Two equal levers, 262 mm apart, must swing together through 60°. Design the piece that ties them.

Taking the front lever's pin as zero, the rear pin is at 262 mm. Both pins are 4.3 mm across, and their length can be made to suit a part up to 5 mm thick. At 207 mm the piece also carries a spring post with a 3 mm riveted shank; the spring pulls forwards with 6 to 11 N.

If the front lever jams while the key is forced, the piece is pushed end to end with 176 N. Allow as well for a 30 N knock sideways at mid-length during fitting. At the lowest point of the swing the pin centres pass 6 mm above a steel floor, and at the highest they are 7.8 mm below a tray. The cabinet is dry. We build 1,500 a year.

A long thin strut fails by buckling, so that settles the section. At 4 × 6 mm, the weak way, it buckles at π² × 210,000 × 32 / 262² ≈ 970 N, over five times the 176 N push.

The knock asks for more: 30 N at mid-length gives 30 × 262 / 4 = 1,965 N mm, or 123 MPa. S355 takes that with a good margin.

The eyes have a 4.8 mm radius, which leaves 1.2 mm over the floor at the lowest point and 5.1 mm of metal across each pin hole. The pin holes are 4.5 mm, for 0.2 mm of play. A third eye at 207 mm makes up for the post's 3.1 mm rivet hole.

The outline is flat, so it is laser-cut from 4 mm sheet, tumbled and zinc-plated. Only the rivet hole is drilled.

The part in build123d (millimetres):

```python
"""Link."""

from build123d import *

SMALL_BORE = 4.5
RIVET_HOLE = 3.1
FRONT_Y = 16
REAR_Y = 278
LINK_T, LINK_W, EYE_R, LINK_EYE = 4, 6, 4.8, 207
MID_LINK = Plane.YZ.offset(-LINK_T / 2)


def between(u0, u1, v0, v1, mode=Mode.ADD):
    """Sketches a rectangle by its four sides."""
    Polygon((u0, v0), (u1, v0), (u1, v1), (u0, v1), align=None, mode=mode)


with BuildPart() as link:
    with BuildSketch(MID_LINK):
        between(0, REAR_Y - FRONT_Y, -LINK_W / 2, LINK_W / 2)
        for y, d in ((0, SMALL_BORE), (LINK_EYE, RIVET_HOLE), (REAR_Y - FRONT_Y, SMALL_BORE)):
            with Locations((y, 0)):
                Circle(EYE_R)
                Circle(d / 2, mode=Mode.SUBTRACT)
    extrude(amount=LINK_T)

result = link.part
```
